Patch cords run through this open channel from a 100 mm duct to a 50 mm one, under a snap-on cover. Datum: underside centre at the small end; y along, z up; mm.

- Joiners: upright outside, 51 wide to y 9, 102 wide from y 61 to 78; floor corners R4 or more.
- Lug slots: 27×4 in the floor and 29×4 in the sides (z 28) at y 6.5; 44×7 in all three at y 65.5, sides z 63.
- Roof underside: z 55.2 to y 8.5, z 103 from y 56; arcs R21.3 and R26 between, slope 85°. Skirts clear the rim by 0.25.
- Cover's hooks at y 9 and 71: outer faces 1.37 inside the body's sides; 7.1×1.1 at the rim, 3×0.9 at 9.1 below. Barb crests, 7 below and 1.2 long, lie 0.72 inside; the barbs are 1.8 long at the wall's inner face.
- Cords: bend radius 30 or more.
- 50 N pull; 0 to 55 °C; halogen-free V-0; 20,000 yearly.

The joiners want upright outsides, while a moulding core needs draft. I mould the channel in PC-ABS V0 with two side slides for the outer faces, and put 0.5° in the bore only.

The walls thin upward, from 1.7 to 1.2 mm at the small end and from 3.4 to 2.5 mm at the large end. The large walls have room for recesses that take the hooks flush and leave 1.2 mm. At the small end the hooks stand in the bore.

Inside, the waist arc is 31 mm at the floor, because draft takes up to 0.9 mm off it higher up. The other arc starts at 30 mm.

Windows of 2.4 × 2 mm, starting 6.4 mm under the rim, take the barbs. Pads 0.25 mm proud back the walls against the skirts.

The worst strip, beside a small side slot, sees 50 × 29 / 8 ÷ (1.46 × 4.5² / 6) = 37 MPa if it takes the full pull. Yield is about 55 MPa at room temperature and about 45 MPa at 55 °C, so the strip holds, with less to spare when warm. Rims, mouths and floor slots are rounded toward the cords.

The part in CadQuery (millimetres):

```python
"""Body."""

from math import cos, radians, sin, tan
import cadquery as cq

LENGTH, HEIGHT, SMALL_HEIGHT = 82, 105, 56.5
THIN = 1.3  # the skirts, and the roof at the small end
DRAFT = 0.5
EDGE = 0.4  # radius on the edges that cords and fingers pass
LEAD_IN = 0.5  # chamfer outside the rim and inside the skirts' edges
RUN_OUT = 30  # outlines run on past the ends, and are trimmed
BODY_LENGTH = 78
LARGE_WIDTH, SMALL_WIDTH = 102, 51  # outside, from floor to rim
LARGE_WALL, SMALL_WALL = 3.4, 1.7  # at the floor; the bore's draft thins them toward the rim
LARGE_FLOOR, SMALL_FLOOR = 3, 1.5
CORD_RADIUS = 30  # least bend radius of a patch cord, which the walls keep at every height
WAIST_RADIUS, INNER_WAIST_RADIUS, SIDE_CREST, SIDE_SLOPE = 29, 31, 60, 52
FLOOR_CREST, FLOOR_SLOPE = 37, 5  # the floor thins with the walls toward the small end
CORNER, INNER_CORNER = 4.5, 3
RELIEF_LENGTH, RELIEF_DROP = 4, 0.7  # the rims fall away from the roof at the small mouth
EJECTORS = [(32, 63.5, 12), (20.5, 35, 10), (17, 9.5, 5)]  # x, y and diameter of the marks on the floor, mirrored
EJECTOR_RISE = 0.15
LARGE_SLOT_Y, LARGE_SLOT_Z = BODY_LENGTH - 12.5, 63
LARGE_SLOT, LARGE_SLOT_RADIUS, LARGE_SLOT_LIP = (7, 44), 3, 1  # in the floor, with a round lip, and in both walls
SMALL_SLOT_Y, SMALL_SLOT_Z = 6.5, 28
SMALL_WALL_SLOT, SMALL_FLOOR_SLOT, SMALL_SLOT_RADIUS = (4, 29), (4, 27), 1
SLOT_DRAFT = 1
ROOF = 2  # thickness over the brow and the large end
BROW_RADIUS, THROAT_RADIUS, ROOF_CREST, ROOF_SLOPE = 28, 20, 56, 85  # the throat is tighter than CORD_RADIUS: cords are laid slack under it
SMALL_SKIRT = 6.3
PLAY = 0.25
SMALL_CATCH_Y = 9  # the window shows the barb just under the skirt
LARGE_CATCH_Y = 71  # behind the skirt, with the hook sunk flush in a recess of the wall
WINDOW, WINDOW_RADIUS, WINDOW_DROP = (2.4, 2), 0.3, 6.4  # its top edge lies so far under the rim
HOOK_ROOT, HOOK_TIP = (7.5, 1.1), (3, 0.9)  # length along the cords and thickness; all its edges are round
HOOK_GAP = 0.15
BARB_GRIP = 0.55
BARB_LAND = 0.2
BARB_RAMP = 30
BARB_BACK = 40
PRELOAD = 0.15  # the shut hook stays bent by this much, so its back draws the roof onto the rim
PAD, PAD_DROP = (4.5, 4), 2.5  # its size, and its middle under the rim; it takes up the play
LEAN = tan(radians(DRAFT))
LARGE_RIM, SMALL_RIM = HEIGHT - ROOF, SMALL_HEIGHT - THIN
SMALL_EDGE = SMALL_HEIGHT - SMALL_SKIRT
CATCHES = [(SMALL_WIDTH / 2, SMALL_CATCH_Y, SMALL_RIM), (LARGE_WIDTH / 2, LARGE_CATCH_Y, LARGE_RIM)]  # on the rim's outer edge
RIM_WALL = SMALL_WALL - SMALL_RIM * LEAN
HOOK_X = -RIM_WALL - HOOK_GAP - HOOK_ROOT[1] / 2
BARB_X = -RIM_WALL - WINDOW_DROP * LEAN + BARB_GRIP
BARB_Z = -WINDOW_DROP - (BARB_GRIP - PRELOAD) / tan(radians(BARB_BACK))
BARB_REACH = BARB_X - HOOK_X
TIP_Z = BARB_Z - BARB_LAND - BARB_REACH / tan(radians(BARB_RAMP))


def s_curve(sketch, low, high, r_low, r_high, crest, slope):
    """Draw on along a high land to crest, then down two arcs with a short straight between them to the low land."""
    angle = radians(slope)
    foot = crest - (r_low + r_high) * tan(angle / 2) - (high - low) / tan(angle)

    def brow(a):
        return crest - r_high * sin(a), high - r_high * (1 - cos(a))

    def throat(a):
        return foot + r_low * sin(a), low + r_low * (1 - cos(a))

    return (
        sketch.lineTo(crest, high)
        .threePointArc(brow(angle / 2), brow(angle))
        .lineTo(*throat(angle))
        .threePointArc(throat(angle / 2), (foot, low))
    )


def ogee(plane, low, high, r_low, r_high, crest, slope):
    """The area under an S-curve: a low land, two arcs with a short straight between them, and a high land that begins at crest."""
    start, end = -RUN_OUT, LENGTH + RUN_OUT
    sketch = plane.moveTo(start, 0).lineTo(end, 0).lineTo(end, high)
    return s_curve(sketch, low, high, r_low, r_high, crest, slope).lineTo(start, low).close()


def side_plane():
    """The plane of the side profiles, which are run from it across the whole width."""
    return cq.Workplane("YZ", origin=(-LARGE_WIDTH, 0, 0))


def funnel(small, large, r_low, r_high, angle=0):
    """The narrowing plan, raised from its half widths at the floor: a positive angle widens it upward."""
    rise = HEIGHT + ROOF
    plane = cq.Workplane(cq.Plane((0, 0, 0), (0, 1, 0), (0, 0, 1)))
    half = ogee(plane, small, large, r_low, r_high, SIDE_CREST, SIDE_SLOPE)
    if angle:
        flare = rise * tan(radians(angle))
        top = half.workplane(offset=rise)
        half = ogee(top, small + flare, large + flare, r_low - flare, r_high + flare, SIDE_CREST, SIDE_SLOPE).loft(ruled=True)
    else:
        half = half.extrude(rise)
    return half.mirror("YZ", union=True)


def rounded(size, radius):
    """A rectangle with round corners."""
    return cq.Sketch().rect(*size).vertices().fillet(radius)


def under_floor(rise):
    profile = ogee(side_plane(), SMALL_FLOOR + rise, LARGE_FLOOR + rise, CORD_RADIUS, CORD_RADIUS, FLOOR_CREST, FLOOR_SLOPE)
    return profile.extrude(2 * LARGE_WIDTH)


def body_limits():
    """All between the body's end faces and under its rim, which carries the roof on its two lands and clears it between them."""
    profile = side_plane().moveTo(0, 0).lineTo(BODY_LENGTH, 0).lineTo(BODY_LENGTH, LARGE_RIM)
    profile = s_curve(profile, SMALL_RIM, LARGE_RIM, THROAT_RADIUS + THIN, BROW_RADIUS - ROOF, ROOF_CREST + PLAY, ROOF_SLOPE)
    return (
        profile.lineTo(RELIEF_LENGTH, SMALL_RIM)
        .lineTo(0, SMALL_RIM - RELIEF_DROP)
        .close()
        .extrude(2 * LARGE_WIDTH)
    )


def body_plan():
    return funnel(SMALL_WIDTH / 2, LARGE_WIDTH / 2, WAIST_RADIUS, CORD_RADIUS + LARGE_WALL)


def body_outside():
    solid = body_plan().intersect(body_limits())
    solid = solid.faces("<Z").edges("not |X").fillet(CORNER)
    solid = (
        solid.faces()
        .filter(lambda face: face.BoundingBox().zmin > SMALL_EDGE)
        .edges("not |X")
        .chamfer(LEAD_IN)
    )
    for x, y, z in CATCHES:
        pad = cq.Workplane("YZ", origin=(x - PLAY, y, z - PAD_DROP)).rect(*PAD).extrude(2 * PLAY, taper=45)
        solid = solid.union(pad.mirror("YZ", union=True))
    return solid


def body_bore():
    """The room for the cords, less the ejector marks that stand on its floor."""
    marks = cq.Workplane("XY")
    for x, y, diameter in EJECTORS:
        marks = marks.pushPoints([(x, y), (-x, y)]).circle(diameter / 2)
    marks = marks.extrude(2 * LARGE_FLOOR).intersect(under_floor(EJECTOR_RISE))
    return (
        funnel(SMALL_WIDTH / 2 - SMALL_WALL, LARGE_WIDTH / 2 - LARGE_WALL, INNER_WAIST_RADIUS, CORD_RADIUS, DRAFT)
        .cut(under_floor(0))
        .faces()
        .filter(lambda face: face.Center().z < 2 * LARGE_FLOOR)
        .edges("not |X")
        .fillet(INNER_CORNER)
        .cut(marks)
    )


def recesses():
    """The large hooks' beds in the walls. They narrow downward, and draw the cover lengthwise to its place."""
    x, y, rim = CATCHES[1]
    sections = []
    for z, length, flare in ((0, HOOK_ROOT[0], EDGE), (-EDGE, HOOK_ROOT[0], 0), (TIP_Z - PLAY, HOOK_TIP[0] + 2 * PLAY, 0)):
        middle = x - RIM_WALL + z * LEAN + flare - LARGE_WALL / 2
        section = rounded((LARGE_WALL, length + 2 * flare), EDGE)
        sections.append(section.moved(cq.Location(cq.Vector(middle, y, rim + z))))
    return cq.Workplane("XY").placeSketch(*sections).loft(ruled=True).mirror("YZ", union=True)


def body_room():
    """The bore, the floor slots and all beyond the rims and ends, with every edge that a cord passes rounded."""
    solid = (
        cq.Workplane("XY", origin=(0, LENGTH / 2, 0))
        .box(2 * LARGE_WIDTH, LENGTH + 3 * RUN_OUT, HEIGHT + RUN_OUT, centered=(True, True, False))
        .cut(body_limits())
        .union(body_bore())
    )
    # the bore's outline in both end faces, and its edges along the rims
    side = LARGE_WIDTH / 2
    small_mouth = cq.selectors.BoxSelector((-side, -EDGE, 0), (side, EDGE, HEIGHT), boundingbox=True)
    large_mouth = cq.selectors.BoxSelector((-side, BODY_LENGTH - EDGE, 0), (side, BODY_LENGTH + EDGE, HEIGHT), boundingbox=True)
    rims = cq.selectors.BoxSelector((-side, -EDGE, SMALL_EDGE), (side, BODY_LENGTH + EDGE, HEIGHT), boundingbox=True)
    solid = solid.edges(small_mouth + large_mouth + rims).fillet(EDGE)
    for y, floor, (width, length), radius, lip in (
        (LARGE_SLOT_Y, LARGE_FLOOR, LARGE_SLOT, LARGE_SLOT_RADIUS, LARGE_SLOT_LIP),
        (SMALL_SLOT_Y, SMALL_FLOOR, SMALL_FLOOR_SLOT, SMALL_SLOT_RADIUS, EDGE),
    ):
        slot = (
            cq.Workplane("XY", origin=(0, y, 0))
            .placeSketch(rounded((length, width), radius))
            .extrude(2 * LARGE_FLOOR, taper=-SLOT_DRAFT)
        )
        rim = cq.selectors.BoxSelector(
            (-length / 2 - lip, y - width / 2 - lip, floor - EDGE),
            (length / 2 + lip, y + width / 2 + lip, floor + EDGE),
            boundingbox=True,
        )
        solid = solid.union(slot).edges(rim).fillet(lip)
    return solid.union(recesses())


def wall_openings():
    """The joiners' slots and the hooks' windows."""
    openings = [(LARGE_WIDTH / 2, LARGE_SLOT_Y, LARGE_SLOT_Z, LARGE_SLOT, LARGE_SLOT_RADIUS), (SMALL_WIDTH / 2, SMALL_SLOT_Y, SMALL_SLOT_Z, SMALL_WALL_SLOT, SMALL_SLOT_RADIUS)]
    openings += [(x, y, z - WINDOW_DROP - WINDOW[1] / 2, WINDOW, WINDOW_RADIUS) for x, y, z in CATCHES]
    cutters = cq.Workplane("XY")
    for x, y, z, size, radius in openings:
        cutter = (
            cq.Workplane("YZ", origin=(-x - PLAY, y, z))
            .placeSketch(rounded(size, radius))
            .extrude(LARGE_WALL + 2 * PLAY, taper=SLOT_DRAFT)
        )
        cutters = cutters.add(cutter).add(cutter.mirror("YZ"))
    return cutters.combine()


result = body_outside().cut(body_room()).cut(wall_openings())
```
